The dish is the lower half of a small housing for a drone's satellite receiver and compass. Its flat underside is height zero, and y points forward.

Below, it is stuck to a round metal seat, 18 mm across and 1.5 mm thick, through a 1 mm foam disc. It must centre itself there. Inside goes a round board, 42 mm across and 1 mm thick, with components hanging 2.5 mm below it. The board has two 2 mm holes, 16.5 mm from the centre, at 0° and 170° from the x axis. A 3 mm cable leaves downward at y 15 through a grommet made for a 5 mm hole.

The cover that closes the top has a groove in its rim, from 42.2 to 44.8 mm diameter and 0.9 mm deep. A 2.8 mm key blocks it at the front.

The housing may be knocked sideways with 20 N. It lives in full sun and must not disturb the compass. 20,000 a year.

Full sun and a compass rule out steel and favour ASA, which weathers well. At this volume it is injection moulded, parted at its rim.

The dish is 47 mm across with a 1.3 mm floor. The board rests on a ledge 4.2 mm up, which leaves 2.9 mm for the components underneath. Two pins, 1.8 mm thick on 3 mm posts, enter the board's holes. Because these stand at 0° and 170°, the compass can't go in turned half round. Turned over, the board would still match the pins, but its cable shows which face goes down.

A lip 1 mm wide and 0.8 mm high fits the cover's groove. A 3 mm gap in it takes the key, so the cover can't be turned.

Underneath, a ring of 18.3 mm bore reaches down 2 mm. It passes the foam and laps the metal seat by 1 mm, so it centres the housing and takes the push of a sideways knock. The tipping stays on the adhesive: 20 N at the rim, 6.7 mm above the middle of the lap, makes 134 N mm, which pulls at the edge of the 18 mm foam disc with about 0.23 N/mm². The foam's adhesive must hold that when hot from the sun. The 5 mm cable hole lies outside that ring.

The part in FreeCAD (millimetres):

```python
"""GPS dish."""

import math
import FreeCAD as App
import Part
from FreeCAD import Vector

MAST_SEAT_D = 18
PUCK_D = 47
PUCK_SPLIT = 5.2
PUCK_WALL = 1.3
PUCK_FLAT_D = 36
GPS_D, GPS_T, GPS_PIN_R, GPS_PIN_D = 42, 1, 16.5, 2
GPS_PIN_ANGLES = (0, 170)  # uneven, so that the compass can't go in turned half round
PUCK_KEY_W = 3  # a gap in the dish's lip takes the cover's key
PILOT_PLAY, PILOT_WALL, PILOT_H = 0.3, 1.2, 2  # a ring under the dish centres it on the metal seat
GPS_SEAT = PUCK_SPLIT - GPS_T
GPS_LEAD_Y = 15
GROMMET_HOLE = 5


def turned(points, angle):
    """Plan points turned about the dish's centre."""
    c, s = math.cos(math.radians(angle)), math.sin(math.radians(angle))
    return [(x * c - y * s, x * s + y * c) for x, y in points]


GPS_PINS = [turned([(GPS_PIN_R, 0)], angle)[0] for angle in GPS_PIN_ANGLES]


def bulged_arc(start, end, radius):
    """The short arc between two points on the XZ plane, bulging outwards and down."""
    chord = end - start
    sagitta = radius - math.sqrt(radius**2 - (chord.Length / 2) ** 2)
    outwards = Vector(chord.z, 0, -chord.x).normalize()
    return Part.Arc(start, (start + end) * 0.5 + outwards * sagitta, end).toShape()


def make_gps_dish():
    r, flat = PUCK_D / 2, PUCK_FLAT_D / 2
    points = [Vector(x, 0, z) for x, z in [
        (r, PUCK_SPLIT), (GPS_D / 2 + 1.3, PUCK_SPLIT), (GPS_D / 2 + 1.3, PUCK_SPLIT + 0.8),
        (GPS_D / 2 + 0.3, PUCK_SPLIT + 0.8), (GPS_D / 2 + 0.3, GPS_SEAT),
        (GPS_D / 2 - 0.7, GPS_SEAT), (flat + 0.5, PUCK_WALL), (0, PUCK_WALL), (0, 0), (flat, 0),
    ]]
    edges = [Part.LineSegment(a, b).toShape() for a, b in zip(points, points[1:])]
    edges.append(bulged_arc(points[-1], points[0], 6))
    dish = Part.Face(Part.Wire(edges)).revolve(Vector(0, 0, 0), Vector(0, 0, 1), 360)

    pins = []
    for x, y in GPS_PINS:
        base = Vector(x, y, PUCK_WALL)
        pins.append(Part.makeCylinder(GPS_PIN_D / 2 + 0.5, GPS_SEAT - PUCK_WALL, base))
        pins.append(Part.makeCylinder(GPS_PIN_D / 2 - 0.1, PUCK_SPLIT + 0.5 - PUCK_WALL, base))

    pilot_r = (MAST_SEAT_D + PILOT_PLAY) / 2
    pilot_base = Vector(0, 0, -PILOT_H)
    pilot = Part.makeCylinder(pilot_r + PILOT_WALL, PILOT_H, pilot_base).cut(
        Part.makeCylinder(pilot_r, PILOT_H, pilot_base))
    dish = dish.multiFuse(pins + [pilot]).removeSplitter()

    lead_hole = Part.makeCylinder(GROMMET_HOLE / 2, PUCK_WALL, Vector(0, GPS_LEAD_Y, 0))
    key_gap = Part.makeBox(PUCK_KEY_W, 2, 1, Vector(-PUCK_KEY_W / 2, GPS_D / 2 + 0.8 - 1, PUCK_SPLIT))
    return dish.cut(lead_hole).cut(key_gap).removeSplitter()


result = make_gps_dish()
Part.show(result)
```
